This gear turns the hollow input sleeve of a robot's main reducer, and cables pass through the sleeve.

Heights are from the sleeve's shoulder, which is 90 mm across:
- The sleeve is 80.06 mm outside and 70 mm inside.
- A bearing's inner ring begins at 27 mm. Its face reaches out to 86.4 mm diameter, and the wheel may touch only that ring.
- The driving pinion has 28 teeth, module 2, 20° pressure angle and no profile shift. It stands 140 mm from the axis, with teeth from −2 to 22 mm.
- The chamber has a radius of 116 mm.

The pinion brings up to 20 N m, in both directions, and the wheel turns at up to 1,070 rpm in oil. Quantity: 1,000 a year.

A centre distance of 140 mm with a 28-tooth pinion gives 112 teeth. The tips then reach 114 mm radius, 2 mm inside the chamber. The face is 20 mm wide, so the pinion overlaps it at both ends.

The hub runs on to 27 mm, to fill the space between shoulder and bearing. It is 86 mm across, just small enough to touch only the inner ring.

The wheel takes 20 × 112 / 28 = 80 N m. An 80 mm bore on the 80.06 mm sleeve holds about 400 N m at 0.12 friction, so it needs no key.

16MnCr5 gives hard flanks over a tough core. The blank is turned, hobbed, case-hardened and ground in the bore. The teeth are cut 0.08 mm thin, to leave room for distortion in hardening.

The part in build123d (millimetres):

```python
"""Centre wheel."""

import math
from dataclasses import dataclass
from build123d import *

X, Y, Z = Vector(1, 0, 0), Vector(0, 1, 0), Vector(0, 0, 1)
LEAD_IN = 0.5
PITCH = {2.5: 0.45, 3: 0.5, 4: 0.7, 5: 0.8, 6: 1, 8: 1.25, 10: 1.5, 12: 1.75, 16: 2, 20: 2.5}
CLEAR = {2.5: 2.9, 3: 3.4, 4: 4.5, 5: 5.5, 6: 6.6, 8: 9, 10: 11, 12: 13.5, 16: 18.5, 20: 24}
COUNTERBORE = {3: 5.8, 4: 8, 5: 10, 6: 11, 8: 15, 10: 18, 12: 20}
DRILL_POINT = 140


@dataclass(frozen=True)
class Teeth:
    module: float
    count: int
    shift: float
    start: float
    end: float
    backlash: float = 0.04  # comes off this gear's teeth; a mesh has that of both its gears

    @property
    def tip(self):
        return self.module * (self.count + 2 + 2 * self.shift)

    @property
    def root(self):
        return self.tip - 4.5 * self.module

    def centres(self, mate):
        return self.module * (self.count + mate.count) / 2


@dataclass(frozen=True)
class Round:
    """A turned piece along z from 0: steps of (diameter, z where it ends), outside and inside."""
    outside: tuple
    inside: tuple = ()
    teeth: Teeth = None
    slit: float = 0  # how deep its first end is slit, as a clamp hub
    screw: tuple = ()  # diameter and length of the two screws across the slit
    fillet: float = 0  # radius in which the neck before its teeth leaves the shoulder
    edge: float = LEAD_IN

    @property
    def long(self):
        return self.outside[-1][1]


CENTRE_GEAR_D = 80
SLIT_W = 1
T_CENTRE = Teeth(2, 112, 0, 0, 20, 0.08)
CENTRE_WHEEL = Round(((T_CENTRE.tip, 20), (86, 27)), ((CENTRE_GEAR_D, 27),), T_CENTRE)


def sin(degrees):
    return math.sin(math.radians(degrees))


def cos(degrees):
    return math.cos(math.radians(degrees))


def tan(degrees):
    return math.tan(math.radians(degrees))


def polar(r, degrees, centre=(0, 0)):
    return centre[0] + r * cos(degrees), centre[1] + r * sin(degrees)


def plane(at, out):
    return Plane(Vector(at), x_dir=Y if abs(out.X) > 0.5 else X, z_dir=out)


def facing(at, out, turn=0):
    return Location(plane(at, out)) * Rot(0, 0, turn)


def lift(axis, level, u, v):
    """The point u, v of a sketch square to the axis: y, z across "x"; x, z across "y"; x, y across "z"."""
    return Vector({"x": (level, u, v), "y": (u, level, v), "z": (u, v, level)}[axis])


def four(size, centre=(0, 0)):
    return [(centre[0] + i * size[0] / 2, centre[1] + j * size[1] / 2) for i, j in ((-1, -1), (1, -1), (1, 1), (-1, 1))]


def outline(corners, axis="z", level=0):
    """A face through corners (u, v) or (u, v, radius)."""
    points, bends = [lift(axis, level, *c[:2]) for c in corners], []
    for k, (p, corner) in enumerate(zip(points, corners)):
        r = corner[2] if len(corner) > 2 else 0
        back, on = (points[k - 1] - p).normalized(), (points[(k + 1) % len(points)] - p).normalized()
        half = back.get_angle(on) / 2
        bends.append([p + back * (r / tan(half)), p + (back + on).normalized() * (r / sin(half) - r), p + on * (r / tan(half))] if r else [p])
    edges = []
    for bend, following in zip(bends, bends[1:] + bends[:1]):
        edges += [Edge.make_three_point_arc(*bend)] if len(bend) > 1 else []
        edges.append(Edge.make_line(bend[-1], following[0]))
    return Face(Wire(edges))


def prism(corners, axis, start, end):
    return Solid.extrude(outline(corners, axis, start), lift(axis, end - start, 0, 0))


def spun(corners, at=(0, 0, 0), out=Z):
    """A half section of (radius, height, corner radius) turned about out."""
    return Solid.revolve(outline(corners, "y"), 360, Axis.Z).moved(facing(at, out))


@dataclass
class Holes:
    """Holes from spots on a face that looks toward out. kind: drill, flat, ream, tap (d and deep are the thread's) or sink (d at the face)."""
    spots: list
    out: Vector
    d: float
    deep: float
    kind: str = "drill"
    fine: float = 0
    point: float = DRILL_POINT

    @property
    def pitch(self):
        return self.fine or PITCH[self.d]

    @property
    def drilled(self):
        """Diameter and full depth of the drilled hole."""
        if self.kind == "tap":
            return round(self.d - self.pitch, 1), self.deep + 3 * self.pitch
        return (self.d - 0.2, self.deep + 1) if self.kind == "ream" else (self.d, self.deep)

    def solids(self):
        d, deep = self.drilled
        point = 0 if self.kind == "flat" else d / 2 / tan(self.point / 2)
        steps = [(self.d / 2, -self.deep), (d / 2, -self.deep)] if d < self.d else []
        half = [(0, -self.d / 2)] if self.kind == "sink" else [*steps, (d / 2, -deep), (0, -deep - point)]
        return [spun([(0, 0.5), (self.d / 2, 0.5), (self.d / 2, 0), *half], p, self.out) for p in self.spots]

    def places(self, above=0):
        """Where the screws of these holes stand."""
        return [facing(Vector(p) + self.out * above, self.out) for p in self.spots]


def take(*solids):
    add(list(solids), mode=Mode.SUBTRACT)


def machine(cuts):
    for cut in cuts.values():
        take(*cut.solids())


def stepped(steps, sign, edge, sharp=None):
    """The (radius, z) line of a row of steps, with a lead-in at each edge but those of the diameter `sharp`; sign is 1 outside and -1 inside."""
    line, start = [], 0
    for k, (d, end) in enumerate(steps):
        for z, way, other in ((start, 1, k - 1), (end, -1, k + 1)):
            stands = sign * (d - steps[other][0]) / 2 if 0 <= other < len(steps) else math.inf
            broken = d not in (0, sharp) and stands > 2 * edge and end - start > 2 * edge
            line += [(d / 2 - sign * edge, z), (d / 2, z + way * edge)][::way] if broken else [(d / 2, z)]
        start = end
    return line


def tooth_half_angle(t, r):
    """Half the angle that an involute tooth of 20 degrees takes up at radius r."""
    base = t.module * t.count / 2 * cos(20)
    lean = math.acos(min(1, base / r))
    return math.degrees((math.pi / 2 + 2 * t.shift * tan(20) - t.backlash / t.module) / t.count + tan(20) - math.radians(20) - math.tan(lean) + lean)


def toothed_rim(t):
    """The teeth on a thin rim; one tooth stands on +x."""
    radii = [t.root / 2 + (t.tip - t.root) * k / 12 for k in range(7)]
    flank = Edge.make_spline if t.count < 40 else lambda points: Edge.make_three_point_arc(*points[::3])
    flanks = []
    for k in range(t.count):
        for side in (-1, 1):
            flanks.append([Vector(*polar(r, 360 * k / t.count + side * tooth_half_angle(t, r)), t.start) for r in radii[::-side]])
    edges = [e for a, b in zip(flanks, flanks[1:] + flanks[:1]) for e in (flank(a), Edge.make_line(a[-1], b[0]))]
    return Solid.extrude(Face(Wire(edges), [Wire.make_circle(t.root / 2 - 2, Plane.XY.offset(t.start))]), Z * (t.end - t.start))


def keyway_top(key):
    return key.shaft / 2 + key.wide - key.sunk + 0.3


def hub_cuts(piece):
    """The two screws of a clamp hub pass the bore, one on each side."""
    (d, long), (_, start), (across, end) = piece.screw, *piece.outside[:2]
    seat = (long - SLIT_W) / 2

    def spots(x):
        return [(x, side * (piece.inside[0][0] / 2 + d), (start + end) / 2) for side in (-1, 1)]

    return {"counterbores": Holes(spots(across / 2), X, COUNTERBORE[d], across / 2 - seat, "flat"),
            "clamp screws": Holes(spots(seat), X, CLEAR[d], seat, "flat"),
            "clamp threads": Holes(spots(0), X, d, long - seat + 1.5 * PITCH[d], "tap")}


def point(place, *at):
    return list((place * Pos(*(at or (0, 0, 0)))).position)


piece = CENTRE_WHEEL
cuts = None
key = None

with BuildPart() as part:
    inner = stepped(piece.inside, -1, piece.edge) if piece.inside else [(0, 0), (0, piece.long)]
    outside = [(piece.teeth.root - 1.5 if piece.teeth and end == piece.teeth.end else d, end) for d, end in piece.outside]
    neck = [(d / 2, start) for (before, start), (d, end) in zip(outside, outside[1:]) if piece.fillet and end == piece.teeth.start]
    revolve(outline([(*p, piece.fillet * (p in neck)) for p in stepped(outside, 1, piece.edge)] + inner[::-1], "y"), Axis.Z)
    if key:
        take(prism(four((keyway_top(key), key.wide), (keyway_top(key) / 2, 0)), "z", 0, piece.long))
    if piece.slit:
        take(prism(four((SLIT_W, piece.outside[1][0] + 2)), "z", 0, piece.slit))
        machine(hub_cuts(piece))
    machine(cuts or {})
    if piece.teeth:
        add(toothed_rim(piece.teeth))

result = part.part
```
